The camera cradle of our drone's gimbal tilts between a motor on one side and a ball bearing on the other. Please design the axle for the bearing side.

Zero is the inner face of the bearing's housing; outward is positive. The ball bearing is a 6802 (15 × 24 × 5 mm) and sits from 5 to 10 mm. The housing ends at 11.5 mm, and nothing may stick out of it. The cradle's hub meets the axle at −8 mm, with a 25.05 mm recess 2 mm deep and two M3 screws on a 19 mm circle. Between them the axle passes a 28 mm hole, then the housing's 27 mm bore, which ends at 4.5 mm.

It tilts slowly, through half a turn. At a 3 g landing the camera puts 53 N on it. The motor on the far side is the heavier, so some weight here helps to balance the roll axis. 50 a year.

Weight is welcome here, so I choose 303 stainless steel. It turns well and holds small threads, and it is blackened to match the gimbal.

The inner end is a 25.01 mm stub. It centres in the hub's recess and clears the 28 mm hole by 1.5 mm all round and the housing's bore by 1 mm. At 4 mm it steps down to 17.6 mm, a shoulder that touches only the bearing's inner ring. The seat behind it is 15.01 mm, a light press fit, and it ends at 11 mm, half a millimetre inside the housing.

Stub and seat are turned in one chucking, so the cradle runs true to the bearing. Two M3 threads, 8.5 mm deep, take the hub's screws. A 10 mm bore runs through, and its wall still leaves 3 mm beside the threads.

CAD program (build123d, mm):

```python
"""Idler axle."""

from math import cos, radians, sin
from build123d import *

PITCH = {2: 0.4, 2.5: 0.45, 3: 0.5, 4: 0.7, 5: 0.8, 8: 1.25}  # ISO metric coarse
LEAD_IN = 0.5
STUB_L = 8
STUB_D = 25
SHAFT_BORE = 10
STUB_BOLT_R = 9.5
BEARINGS = {"6805": (25, 37, 7), "6802": (15, 24, 5), "685": (5, 11, 5)}
IDLER_BEARING_Z = 5
DOWN = (Align.CENTER, Align.CENTER, Align.MAX)


def drilled(d, depth):
    """A hole down from each current location."""
    Cylinder(d / 2, depth, align=DOWN, mode=Mode.SUBTRACT)


def tapped(size, depth):
    """A blind thread down from each current location; its core hole goes three pitches further."""
    drilled(size, depth)
    drilled(size - PITCH[size], depth + 3 * PITCH[size])


def facing(at, way):
    """A location whose z points along way."""
    return Plane(at, z_dir=way).location


def ring(radius, count=4, start=45):
    return [(radius * cos(a), radius * sin(a)) for a in (radians(start + 360 * k / count) for k in range(count))]


def contour(steps):
    """The closed (radius, z) section of a turned piece from corners (diameter, z) or (diameter, z, chamfer)."""
    corners, points = [Vector(s[0] / 2, s[1]) for s in steps], []
    for k, (step, corner) in enumerate(zip(steps, corners)):
        sides = (corners[k - 1], corners[(k + 1) % len(steps)])
        points += [corner + (side - corner).normalized() * step[2] for side in sides] if len(step) == 3 else [corner]
    return [(p.X, p.Y) for p in points]


def turned(steps):
    """Adds the solid of revolution about z with that section."""
    with BuildSketch(Plane.XZ, mode=Mode.PRIVATE) as section:
        Polygon(*contour(steps), align=None)
    revolve(section.sketch, Axis.Z)


IDLER_BEARING_END = IDLER_BEARING_Z + BEARINGS["6802"][2]
IDLER_AXLE = [(SHAFT_BORE, -STUB_L, LEAD_IN), (STUB_D + 0.01, -STUB_L, LEAD_IN), (STUB_D + 0.01, IDLER_BEARING_Z - 1, 0.3), (17.6, IDLER_BEARING_Z - 1), (17.6, IDLER_BEARING_Z),
              (15.01, IDLER_BEARING_Z), (15.01, IDLER_BEARING_END + 1, LEAD_IN), (SHAFT_BORE, IDLER_BEARING_END + 1)]


def front_holes(points, z):
    return [facing((x, y, z), (0, 0, -1)) for x, y in points]


with BuildPart() as axle:
    turned(IDLER_AXLE)
    with Locations(front_holes(ring(STUB_BOLT_R, 2, 90), -STUB_L)):
        tapped(3, 8.5)

result = axle.part
```
